- A scoop that lies at 45° just above the carpet and flicks a golf ball up over other robots.
- It rests on two levers, each 5.8 mm wide, their middles 33 mm either side of the centre. Distances run up the slope from the datum, a line on the lever faces 2.1 mm above the floor.
- Each lever has M2.5 threads at 9 and 15.5 mm.
- Nothing may hang lower than 3 mm above the floor, yet the edge must get well under the ball.
- A kicking bar, 57 mm wide, passes over the middle. Its underside is 15 mm above the floor.
- The opening around the blade is 72.6 mm wide.
- Blow: 330 N square to the face, near the edge, up to 17.5 mm off centre.
- Quantity: 16 a year. Hands and carpet touch it.

The blade must be thin to get under the ball, yet it spans 66 mm. With the blow in the middle, a strip 11.5 mm deep and 2 mm thick, less the bevel at its edge, sees 330 x 66 / 4 / 7.15 = 760 MPa. Ordinary stainless sheet would bend. 420 stainless, laser-cut and then hardened to 48 HRC, carries it and does not rust.

The middle is kept to 11.5 mm up the slope, so its top is under 12 mm from the floor and the kicking bar passes above. The screws need more height, so ears rise to 18.5 mm at the ends. They start 29.5 mm from the centre, 1 mm outside the bar.

The ears end flush with the levers, 71.8 mm overall. The front edge is 57 mm wide with rounded corners. A 1.3 mm bevel is ground under it after hardening; it lies parallel to the floor, 3 mm up. The holes are 2.7 mm, free for the screws.

Left sharp, the edges would cut fingers and carpet: they are hardened steel, and grinding leaves a burr on the front one. All edges are therefore broken by 0.2 mm after grinding; the front edge, 0.7 mm thick above the bevel, keeps a flat of 0.3 mm.

The part in build123d (millimetres):

```python
"""Chip blade. Origin in the middle of its tip, on the underside."""

from build123d import *

SIDES = (-1, 1)
CLEAR = {2: 2.2, 2.5: 2.7, 3: 3.4}  # clearance holes by thread
BLADE_T = 2
BLADE_BEVEL = 1.3  # ground under the edge, parallel to the floor and 3 mm above it
BLADE_BREAK = 0.2  # off all edges after grinding, for fingers and carpet
BLADE_EDGE, BLADE_H, BLADE_EAR_X, BLADE_EAR_H, BLADE_CORNER = 57, 11.5, 29.5, 18.5, 6
BLADE_SCREWS = (9, 15.5)  # up the slope from the tip
LEVER_X = 30.1
LEVER_T = 5.8
LEVER_MID = LEVER_X + LEVER_T / 2


def mirrored(half):
    """A whole outline from its right half."""
    return [*half, *((-p[0], *p[1:]) for p in reversed(half))]


def outline(points):
    """A polygon through (x, y) points; a third number rounds that corner."""
    clockwise = sum(a[0] * b[1] - b[0] * a[1] for a, b in zip(points, [*points[1:], points[0]])) < 0
    with BuildSketch() as sketch:
        with BuildLine():
            Polyline(*[p[:2] for p in (points[::-1] if clockwise else points)], close=True)
        make_face()
        for p in points:
            if len(p) > 2:
                fillet(sketch.vertices().sort_by_distance((*p[:2], 0))[0], p[2])
    return sketch.sketch


half = LEVER_X + LEVER_T
with BuildPart() as blade:
    extrude(outline(mirrored([(BLADE_EDGE / 2, 0, 2), (half, BLADE_CORNER, 2), (half, BLADE_EAR_H, 1), (BLADE_EAR_X, BLADE_EAR_H, 1), (BLADE_EAR_X, BLADE_H, 1)])), BLADE_T, dir=(0, 0, 1))
    with Locations(*[(side * LEVER_MID, up) for side in SIDES for up in BLADE_SCREWS]):
        Hole(CLEAR[2.5] / 2)
    with BuildSketch(Plane.YZ):
        add(outline([(0, 0), (BLADE_BEVEL, 0), (0, BLADE_BEVEL)]))
    extrude(amount=half, both=True, mode=Mode.SUBTRACT)
    chamfer(blade.edges().filter_by(Axis.Z, reverse=True), BLADE_BREAK)  # the outline's corners are round already

result = blade.part
```
